- Upper shell of a toy robot's right boot. It covers and clamps the drive, and guides the leg.
- Datum: the floor under the hip; y backward, heights from the floor.
- Sole: rim at height 16, 72.4 mm wide, from y -72 to 42. Its screw towers end at height 35, at (±20, -41) and (±25.5, 15), in sockets 5.7 mm wide and 1.2 mm deep.
- Gearbox: 18.4 mm wide, flat top at height 36.4, to be held down near y -37 and 22. Between these, its cheeks rise to height 52.
- Two leg bars, 11.6 mm wide, swing ±10°. At height 56 they sweep from y -17.7 to 6.2. Children twist the foot against them. The boot is put on over them from above, past an arm on the rear bar that reaches back to y 12.3.
- A three-way JST PH plug on its leads must pass 12.5 mm inboard of the leg's middle.
- Toe badge: two 2.6 mm pegs, enter from the front at x ±6, height 31.
- The thigh comes down to height 57.4.
- 100,000 a year.

The thigh leaves little height, so the boot is a smooth dome that tops out at 56.1 mm, injection moulded in ABS with 1.5 mm walls.

The leg's slot is 12.1 mm wide, only 0.25 mm clear of the bars on each side, and its edge is a collar 3.5 mm deep. When the foot is twisted, this collar takes the load off the ankle pins. Lengthwise it runs from y -19 to 13, so the bars never touch its ends and the rear bar's arm passes through with 0.7 mm to spare. A second slot, 5 x 17 mm, passes the plug.

Two cross ribs reach down to the gearbox's top, so that the screws that join sole and dome also clamp the drive. The ribs' edges and the gearbox's top both lie at height 36.4, so plain edges would give no squeeze, and a moulding 0.1 mm off would leave the drive loose. Each rib therefore has two crush nibs on its edge, 0.3 mm high. They stand over the gearbox's side walls, where its top is stiff. The screws flatten them as the rims close, and they still press when the mouldings are together 0.2 mm off. Four bosses end in 5.5 mm spigots that locate in the sole's towers.

The two 2.58 mm holes for the toe badge run fore and aft and cost one slide at the toe. Two shallow grooves, 0.3 mm deep, decorate the toe. Their lower ends turn inward and would lock in a mould that opens upward, so the slide forms them too and is about 50 mm wide.

CAD program (FreeCAD, mm):

```python
"""Right foot dome."""

import math
import FreeCAD as App
import Part
from FreeCAD import Vector

RIB = 1.3
RIB_DRAFT, DOME_DRAFT = 0.6, 1.5
LIP = 1.2
DEEP = 60  # further than any shell reaches from its seam
PILOT = 2.15
BOSS = 5.5
STAKE_HOLE = 2.58
LEG_X = 41
EYE_HALF = 5.8
LEG_GUIDE = EYE_HALF + 0.25
WIRE_X = 28.5
WIRE_SLOT = (5, 17)
FOOT_WIDE, TOE, FOOT_SEAM, FOOT_TOP = 72.4, -72, 16, 56.1
HEEL = 42
FOOT_SQUARE, FOOT_FULL, FOOT_CROWN = 2.7, 2.2, (-25, 20.5, -29, 28)
FOOT_LINES, FOOT_LINE, FOOT_LINE_BEND = (-24, 23), (0.8, 0.3), (31, 8, 65)  # two lines run down the toe; at this height they turn inward on this radius, through this angle
PATCH_PEGS, PATCH_PAD = [(-6, 31), (6, 31)], -66.4
FOOT_SCREWS, FOOT_JOINT = [(s * x, y) for s in (-1, 1) for x, y in ((20, -41), (25.5, 15))], 35
SOLE_WALL = 1.5
LEG_OPENING = (-LEG_GUIDE, LEG_GUIDE, -19, 13)
BOX_CLAMPS = (-37.2, 22)
BOX_TOP = 36.4
BOX_OUT = 9.2
NIB_D, NIB_HIGH, NIB_IN = 1.2, 0.3, 0.8  # crush nibs on the clamping ribs, this far in from the gearbox's sides


def grade(degrees):
    return math.tan(math.radians(degrees))


def rect(x0, x1, y0, y1, z, by):
    """The corners of a rectangle at height z, with each side moved inward."""
    x0, x1, y0, y1 = x0 + by, x1 - by, y0 + by, y1 - by
    return [Vector(x0, y0, z), Vector(x1, y0, z), Vector(x1, y1, z), Vector(x0, y1, z)]


def stations(outline, by, count=40):
    """Evenly spaced points on the smooth curve through an outline, moved inward."""
    curve = Part.BSplineCurve()
    curve.interpolate(Points=[Vector(x, y, 0) for x, y in outline], PeriodicFlag=True)
    edge = curve.toShape()
    length = edge.Length
    points = []
    for k in range(count):
        u = edge.getParameterByLength(length * k / count)
        points.append(edge.valueAt(u) + Vector(0, 0, 1).cross(edge.tangentAt(u)) * by)
    return points


def hoop(points, z):
    curve = Part.BSplineCurve()
    curve.interpolate(
        Points=[p + Vector(0, 0, z) for p in points],
        PeriodicFlag=True,
        Parameters=[float(k) for k in range(len(points) + 1)],
    )
    return Part.Wire([curve.toShape()])


def tapered(outline, z0, z1, r=0):
    """A prism that has the outline (x0, x1, y0, y1) at z0, corners of radius r, and widens toward z1 by the draft."""
    foot = rect(*outline, z0, 0)
    top = rect(*outline, z1, -abs(z1 - z0) * grade(RIB_DRAFT))
    sides = [[foot[k - 1], foot[k], top[k], top[k - 1]] for k in range(4)]
    faces = [Part.Face(Part.makePolygon(corners + corners[:1])) for corners in (foot, top, *sides)]
    prism = Part.Solid(Part.Shell(faces))
    if r:
        prism = prism.makeFillet(r, [e for e in prism.Edges if abs(e.CenterOfMass.z - (z0 + z1) / 2) < 0.01])
    return prism


def cone(at, d, z0, z1, draft=RIB_DRAFT):
    """A round pin of diameter d at z0 that narrows toward z1 by the draft."""
    high = abs(z1 - z0)
    return Part.makeCone(d / 2, d / 2 - high * grade(draft), high, Vector(*at, z0), Vector(0, 0, z1 - z0))


def boss(at, z0, z1):
    """A screw boss whose mouth lies at z0, cored down to the wall.
    It is longer by LIP, so that it locates the shell in the tower's socket."""
    tube = cone(at, BOSS - 2 * LIP * grade(RIB_DRAFT), z0 - LIP, z1, -RIB_DRAFT)
    return tube.cut([Part.makeCylinder(PILOT / 2, LIP, Vector(*at, z0 - LIP)), cone(at, PILOT, z0, z1)])


def dome(rim, crown, deep, full, wall=0, past=0):
    """A smooth half body: the rim at Z = 0, drawn in to a flat crown (x0, x1, y0, y1) that deep. full: 2 is elliptic, more is squarer.
    With a wall it is the room inside, which may run past the seam."""
    outer, edge, deep = stations(rim, 0), stations(rim, wall), deep - wall
    x0, x1 = min(p.x for p in outer), max(p.x for p in outer)
    y0, y1 = min(p.y for p in outer), max(p.y for p in outer)
    top = [
        Vector(
            crown[0] + (crown[1] - crown[0]) * (p.x - x0) / (x1 - x0),
            crown[2] + (crown[3] - crown[2]) * (p.y - y0) / (y1 - y0),
            0,
        )
        for p in outer
    ]
    levels = [(1, -past / deep)] if past else []
    for k in range(11):
        c, s = math.cos(k * math.pi / 20), math.sin(k * math.pi / 20)
        reach = (abs(c) ** full + s ** full) ** (-1 / full)
        levels.append((c * reach, s * reach))
    lean = deep * grade(DOME_DRAFT)
    hoops = []
    for f, g in levels:
        points = [t + (e - t - (e - t).normalize() * (lean * g)) * f for e, t in zip(edge, top)]
        hoops.append(hoop(points, deep * g))
    return Part.makeLoft(hoops, True, False, False, 8)


def foot_plan():
    turns = [math.pi / 2 + k * math.pi / 12 for k in range(24)]
    full = lambda v: math.copysign(abs(round(v, 9)) ** (2 / FOOT_SQUARE), v)
    return [(FOOT_WIDE / 2 * full(math.cos(t)), (TOE + HEEL) / 2 + (HEEL - TOE) / 2 * full(math.sin(t))) for t in turns]


def foot_skin(wall=0, past=0):
    """The dome, with its seam at Z = 0."""
    return dome(foot_plan(), FOOT_CROWN, FOOT_TOP - FOOT_SEAM, FOOT_FULL, wall, past)


UP = -FOOT_SEAM  # adds to a height above the floor


def peg_holes():
    return [Part.makeCylinder(STAKE_HOLE / 2, 20, Vector(x, PATCH_PAD + 0.5, z + UP), Vector(0, -1, 0)) for x, z in PATCH_PEGS]


def wire_slot():
    wide, long = WIRE_SLOT
    z0 = FOOT_TOP + UP - 3
    slot = Part.makeBox(wide, long, FOOT_TOP - z0, Vector(WIRE_X - LEG_X - wide / 2, -long / 2, z0))
    return slot.makeFillet(1.5, [e for e in slot.Edges if e.BoundBox.ZLength > 1])


def foot_line(x):
    """Seen from the front, a line comes down the toe and turns in toward the patch."""
    (z, r, angle), s = FOOT_LINE_BEND, math.copysign(1, x)
    inner, outer = r - FOOT_LINE[0] / 2, r + FOOT_LINE[0] / 2

    def bend(radius, turn):
        a = math.radians(turn)
        return Vector(x + s * (radius * math.cos(a) - r), -20, z + UP - radius * math.sin(a))

    top_inner = Vector(x + s * (inner - r), -20, FOOT_TOP)
    top_outer = Vector(x + s * (outer - r), -20, FOOT_TOP)
    outline = [
        Part.LineSegment(top_inner, bend(inner, 0)),
        Part.Arc(bend(inner, 0), bend(inner, angle / 2), bend(inner, angle)),
        Part.LineSegment(bend(inner, angle), bend(outer, angle)),
        Part.Arc(bend(outer, angle), bend(outer, angle / 2), bend(outer, 0)),
        Part.LineSegment(bend(outer, 0), top_outer),
        Part.LineSegment(top_outer, top_inner),
    ]
    band = Part.Face(Part.Wire([c.toShape() for c in outline]))
    return band.extrude(Vector(0, TOE + 20, 0))


def make_left_foot_dome():
    room = foot_skin(SOLE_WALL, 3)
    room = room.cut([boss(at, FOOT_JOINT + UP, DEEP) for at in FOOT_SCREWS])
    ribs = [tapered((-BOX_OUT, BOX_OUT, y - RIB / 2, y + RIB / 2), BOX_TOP + UP, DEEP) for y in BOX_CLAMPS]
    ribs += [tapered((x - 3, x + 3, TOE, PATCH_PAD - 0.03), z - 2.6 + UP, DEEP) for x, z in PATCH_PEGS]
    ribs.append(tapered((-LEG_GUIDE - RIB, LEG_GUIDE + RIB, LEG_OPENING[2] - RIB, LEG_OPENING[3] + RIB), FOOT_TOP + UP - 3.5, DEEP))
    room = room.cut(ribs)

    groove_floor = foot_skin(FOOT_LINE[1])
    lines = [foot_line(x).cut(groove_floor) for x in FOOT_LINES]

    shell = foot_skin()
    shell = shell.cut(lines)
    shell = shell.cut(room)
    shell = shell.cut(tapered(LEG_OPENING, FOOT_TOP + UP, FOOT_TOP + UP - 4, r=0.8))
    shell = shell.cut(wire_slot())
    shell = shell.cut(peg_holes())
    nibs = [cone((s * (BOX_OUT - NIB_IN), y), NIB_D, BOX_TOP + UP, BOX_TOP + UP - NIB_HIGH, 45) for s in (-1, 1) for y in BOX_CLAMPS]  # the screws crush them on the gearbox
    return shell.fuse(nibs).removeSplitter()


part = make_left_foot_dome()

result = part.mirror(Vector(0, 0, 0), Vector(1, 0, 0))
Part.show(result)
```
